A frameless torque motor drives our wafer spindle, and its magnet ring needs a holder. The ring is 49.96 mm across and 14 mm long, and must be concentric with the rotor: the air gap is only 0.3 mm. Peak torque is 0.39 N m.

Depths are from the face of the collar above:
- The collar is 70 mm across and 4.5 mm thick, with three M3 through threads on a 63 mm circle. A spigot of 49.98 mm diameter runs down from it to 4.5 mm, and the ring butts against that.
- The rotor is already on its shaft and ends at 17 mm. The ring goes in last, from below, and its magnets pull hard sideways.
- A coupling's M3 set screw, at 24.5 mm, must still be reached from the side.

The holder enters the housing through a side window, 92 mm wide and 47 mm high. Only then does the collar come down into the housing, with shaft and rotor. The holder's room there is 88.5 mm in diameter, down to 31.5 mm. Tools come in through that window and one opposite and, until the coupling is on, from below through a 76.2 mm bore. Quantity: 60 a year.

Fitting the magnet ring over a finished rotor is the hard part, so the can is also the tool for it. One 50 mm bore runs right through. It sits on the spigot with 0.01 mm a side and takes the ring with 0.02 mm, little against the 0.3 mm air gap.

The can is 29 mm long and the rotor ends at 17 mm. The ring is therefore about 12 mm into the bore before it reaches the rotor, and cannot snap over onto it. Aluminium does not attract the magnets, so the ring slides.

It is turned from 6061-T6, with bore and seating face in one chucking so that they are square. The body is 87 mm across, with a 69 mm neck at the collar.

Three counterbores, 13 mm deep, let M3 x 20 screws reach 4 mm into the collar. Two M5 set screws from one side press the ring against the far wall; they have to hold 0.39 / 0.025 = 16 N at its rim. A 4 mm radial hole leads to the coupling's screw.

The part in FreeCAD (millimetres):

```python
"""Motor can. Bored through: it guides the magnet ring (the stator) over the rotor, up to the collar's spigot.
Z runs down the spindle, and the collar's face is at z = -39.5."""

import FreeCAD as App
import Part
from FreeCAD import Vector
from math import cos, radians, sin

UP = Vector(0, 0, -1)
DOWN = Vector(0, 0, 1)


def polar(r, angle):
    return (r * cos(radians(angle)), r * sin(radians(angle)))


def circle_of(r, count, start):
    return [polar(r, start + 360 * k / count) for k in range(count)]


CLEAR = {2.5: 2.9, 3: 3.4, 4: 4.5, 5: 5.5}
M3_COUNTERBORE = 6
MOTOR_FACE = -39.5
MOTOR_SCREWS = circle_of(31.5, 3, 90)
CAN_D = 87
CAN_NECK_D = 69
CAN_TOP = -35
CAN_END = -10.5
MOTOR_SCREW_SEAT = -23.5
STATOR_D = 50
STATOR_SCREWS = [(292, -24.5), (278, -30)]
COUPLING_SCREWS = (-15, -4)
ACCESS_ANGLE = 60
ACCESS_D = 4


def turned(profile):
    """Revolves corners (radius, z) about an axis."""
    points = [Vector(u, 0, v) for u, v in profile]
    face = Part.Face(Part.makePolygon(points + points[:1]))
    return face.revolve(Vector(0, 0, 0), DOWN, 360)


def bore(at, along, d, depth):
    return Part.makeCylinder(d / 2, depth, at, along)


def radial(r, angle, z):
    """A point on a cylinder, and the way in to its axis."""
    return Vector(*polar(r, angle), z), Vector(*polar(-1, angle), 0)


r, neck = CAN_D / 2, CAN_NECK_D / 2
can = turned([(STATOR_D / 2, MOTOR_FACE + 0.5), (STATOR_D / 2 + 0.5, MOTOR_FACE), (neck - 0.4, MOTOR_FACE), (neck, MOTOR_FACE + 0.4), (neck, CAN_TOP), (r - 0.4, CAN_TOP), (r, CAN_TOP + 0.4),
              (r, CAN_END - 0.4), (r - 0.4, CAN_END), (STATOR_D / 2 + 0.5, CAN_END), (STATOR_D / 2, CAN_END - 0.5)])
for p in MOTOR_SCREWS:
    can = can.cut(bore(Vector(*p, CAN_END), UP, CLEAR[3], CAN_END - MOTOR_FACE))
    can = can.cut(bore(Vector(*p, CAN_END), UP, M3_COUNTERBORE, CAN_END - MOTOR_SCREW_SEAT))
for angle, z in STATOR_SCREWS:
    can = can.cut(bore(*radial(r, angle, z), 5, r))
can = can.cut(bore(*radial(r, ACCESS_ANGLE, COUPLING_SCREWS[0]), ACCESS_D, r))  # for the coupling's key

result = can.removeSplitter()
Part.show(result)
```
